A rack in a small rotary drive is pushed from each end by air at 0.5 MPa, in a reamed, hard-anodised bore of 20 mm; design its piston. The datum is the rack's end face, which has an M5 thread 8.5 mm deep. At the end of the stroke the smooth bore runs 6.8 mm beyond that face. Then it widens to 22 mm, and a plug closes it at 10.8 mm. Air enters from the side through a 3.3 mm hole centred at 8.8 mm, and must still get in with the piston at its end. At the other end of the stroke, the pinion's room opens the bore's wall as far as 0.8 mm beyond the rack's face. The piston can be reached only along the bore. With two in each drive, 600 are made a year.

The seal must never leave the smooth bore, so its groove is placed within the first 6.8 mm. A land of 2.7 mm is followed by a 2.65 mm groove for a 16.5 × 2 O-ring, which ends at 5.35 mm. At the other end of the stroke the land keeps the groove 1.9 mm clear of the pinion's opening. The groove's floor leaves 1.75 mm for the 2 mm cord, a squeeze of an eighth.

Beyond the second land the crown steps down to 16 mm. Air from the side hole can flow round it at the end of the stroke. The head is 10 mm long in all and stops 0.8 mm short of the plug.

An M5 stud, turned in one piece with the head, screws into the rack. Air presses the piston against the rack with 157 N, so the stud only has to keep the two together. A slot 2.5 mm wide takes a screwdriver down the bore. Brass turns quickly and runs well against the anodised wall, with 0.15 mm of play.

The model, in CadQuery:

```python
"""Rack piston."""

import cadquery as cq


def stepped(z, *steps):
    """A turned outline as (diameter, z), upward from z; a step is (diameter, length, lower chamfer, upper chamfer)."""
    points = []
    for step in steps:
        d, length, low, high = (*step, 0, 0)[:4]
        points += [(d - 2 * low, z), (d, z + low)] if low else [(d, z)]
        z = round(z + length, 3)
        points += [(d, z - high), (d - 2 * high, z)] if high else [(d, z)]
    return points


GROOVE = {1.5: 2, 2: 2.65, 2.5: 3.15}  # width of an O-ring's groove, by its cord
RACK_BORE = 20
RACK_RING_D = 16.5
RACK_STUD, RACK_RELIEF, RACK_LAND, DRIVER_SLOT = 7, 2, 2.7, (2.5, 2)
RACK_PISTON_PROFILE = stepped(-RACK_STUD, (5, RACK_STUD - RACK_RELIEF, 0.6), (3.8, RACK_RELIEF), (RACK_BORE - 0.15, RACK_LAND, 0.4), (RACK_RING_D, GROOVE[2]),
                              (RACK_BORE - 0.15, 2.15, 0, 0.4), (16, 2.5, 0, 0.5))
RACK_PISTON_TOP = RACK_PISTON_PROFILE[-1][1]


def half_section(profile):
    points = [(0, profile[0][1]), *[(d / 2, z) for d, z in profile], (0, profile[-1][1])]
    return cq.Workplane("XZ").polyline(points).close()


piston = half_section(RACK_PISTON_PROFILE).revolve(360, (0, 0), (0, 1))
slot = (
    cq.Workplane("XY")
    .workplane(offset=RACK_PISTON_TOP)
    .rect(RACK_BORE, DRIVER_SLOT[0])
    .extrude(-DRIVER_SLOT[1])
)

result = piston.cut(slot)
```
